Each rocker of a rover has two legs that meet at a fitting on its pivot shaft. The datum is the shaft axis in the legs' plane, outward positive.

1. The shaft is 30 mm in diameter. Its key is 8 mm wide and 45 mm long with round ends, centred on the datum. It lies on top of the shaft when the rocker is level, and stands 2.5 mm proud.
2. The fitting fills the shaft from a bearing's inner ring (38 mm outside) at -58 mm to a retaining ring at 30 mm.
3. Inward of -50 mm it turns inside a fixed 51 mm bore.
4. The legs point fore and aft, 29 degrees below level, and carry the wheels' axles 466 mm from the shaft axis. Their flanges sit square to them, 30 mm from the axis. Each has a register of 29.95 mm diameter and 2 mm length, four M5 screws on a 24 mm radius, 45 degrees off the shaft's direction, and a 4 mm dowel 19.5 mm outward.
5. Shock is 150 N m about the shaft.
6. Two a year.

The two leg faces must hold their angle to the bore, so I make the fitting from one solid bar of 6061-T6. Barrel and bore are turned first, and the block and its two pads are then milled round them.

The key is the tightest spot. Along its 37 mm of straight side, 150,000 / (15 x 2.5 x 37) gives 108 MPa, well under the alloy's yield of about 275 MPa. The keyway is broached right through.

The barrel is 49 mm in diameter and clears the fixed bore by 1 mm all round. A nose 1 mm long and 37 mm wide touches only the bearing's inner ring. The block is 48 mm thick, and each pad 48 mm square. Each pad has a 30 mm recess, 2.5 mm deep, for the register, and threads 10 mm deep. The shock bends a pad joint with about 140 N m, or some 1.7 kN on each of the two hardest-pulled screws. A round crown of 25 mm radius closes the top.

The part in CadQuery (millimetres):

```python
"""Apex. Joins two legs to the half shaft. The legs' plane is z = 0."""

import math
import cadquery as cq

LEG_DROP = 29
LEG_AT = 322
PITCH = {3: 0.5, 4: 0.7, 5: 0.8, 6: 1.0}  # metric coarse threads
EDGE = 0.5  # lead-in chamfers
REAM_STOCK = 0.2
PIN_D = 4
PIN_R = 19.5
PIN_DEPTH = 5.5
BAR = 20
RAIL_Y = 80
RAIL_OUT = RAIL_Y + BAR / 2
OUTRIGGER = 158
PIVOT_PLATE_T = 6
PIVOT_PLATE_AT = RAIL_OUT + OUTRIGGER
SPOT_FACE = 1
SHAFT_D = 30
PIVOT_BEARING = (30, 55, 13)  # 6006
BOSS_FLANGE_AT = PIVOT_PLATE_AT + PIVOT_PLATE_T - SPOT_FACE
BOSS_PILOT_L = 2
BOSS_AT = BOSS_FLANGE_AT - BOSS_PILOT_L
KEY_W = 8
KEYWAY_TO = 17.8
APEX_AT = BOSS_AT + PIVOT_BEARING[2]
APEX_END, APEX_D, APEX_THREAD = 352, 50, 10
APEX_PAD, APEX_PAD_W = 30, 48  # each pad's distance from the axis, and its size
APEX_NOSE_D, APEX_NOSE_L = 37, 1  # bears on the inner ring
FLANGE_SCREW_R = 24
REGISTER_D = 30
REGISTER_DEPTH = 2.5


def polar(radius, angle):
    return cq.Vector(radius * math.cos(math.radians(angle)), radius * math.sin(math.radians(angle)), 0)


def rims(body, *places):
    """The circular edges about z at these (diameter, z)."""
    return body.edges("%CIRCLE").filter(
        lambda e: any(abs(2 * e.radius() - d) < 1e-3 and (e.Center() - cq.Vector(0, 0, z)).Length < 1e-3 for d, z in places)
    )


def tap_drill_depth(d, depth):
    return depth + math.ceil(3 * PITCH[d])


def tapped(body, points, d, depth):
    """A blind metric thread at each point of the workplane."""
    body = body.pushPoints(points).hole(d, depth)
    return body.pushPoints(points).hole(d - PITCH[d], tap_drill_depth(d, depth))


def reamed(body, points, d, depth):
    """A blind dowel hole at each point of the workplane; the drill goes a little deeper."""
    body = body.pushPoints(points).hole(d, depth)
    return body.pushPoints(points).hole(d - REAM_STOCK, depth + 0.5)


LEG_ANGLES = (180 + LEG_DROP, -LEG_DROP)  # about the rocker's axis, from its own x
FLANGE_SCREWS = [polar(FLANGE_SCREW_R, 45 + 90 * k) for k in range(4)]


def apex_outline():
    """A round crown, and a flat pad square to each leg."""
    upper, lower = (polar(APEX_PAD, -LEG_DROP) + polar(s * APEX_PAD_W / 2, 90 - LEG_DROP) for s in (1, -1))
    crown = polar(APEX_D / 2, math.degrees(math.atan2(upper.y, upper.x) + math.acos(APEX_D / 2 / upper.Length)))
    left = [(-p.x, p.y) for p in (crown, upper, lower)]
    right = [(p.x, p.y) for p in (lower, upper, crown)]
    return (
        cq.Workplane("XY")
        .polyline(left + right)
        .threePointArc((0, APEX_D / 2), (-crown.x, crown.y))
        .close()
    )


inner, outer, barrel = APEX_AT - LEG_AT, APEX_END - LEG_AT, APEX_D - 1
apex = (
    cq.Workplane("XY", origin=(0, 0, inner))
    .circle(APEX_NOSE_D / 2)
    .extrude(APEX_NOSE_L)
    .faces(">Z")
    .workplane()
    .circle(barrel / 2)
    .extrude(outer - inner - APEX_NOSE_L)
    .union(apex_outline().extrude(APEX_PAD_W / 2, both=True))
    .copyWorkplane(cq.Workplane("XY", origin=(0, 0, outer)))
    .hole(SHAFT_D)
)
apex = rims(apex, (SHAFT_D, inner), (SHAFT_D, outer), (barrel, outer), (barrel, inner + APEX_NOSE_L)).chamfer(EDGE)
apex = apex.cut(cq.Workplane("XY").box(KEY_W, KEYWAY_TO, -2 * inner, centered=(True, False, True)))
for angle in LEG_ANGLES:
    pad = cq.Plane(origin=polar(APEX_PAD, angle), xDir=(0, 0, 1), normal=polar(1, angle))
    apex = apex.copyWorkplane(cq.Workplane(pad)).hole(REGISTER_D, REGISTER_DEPTH)
    apex = tapped(apex, FLANGE_SCREWS, 5, APEX_THREAD)
    apex = reamed(apex, [(PIN_R, 0)], PIN_D, PIN_DEPTH)

result = apex
```
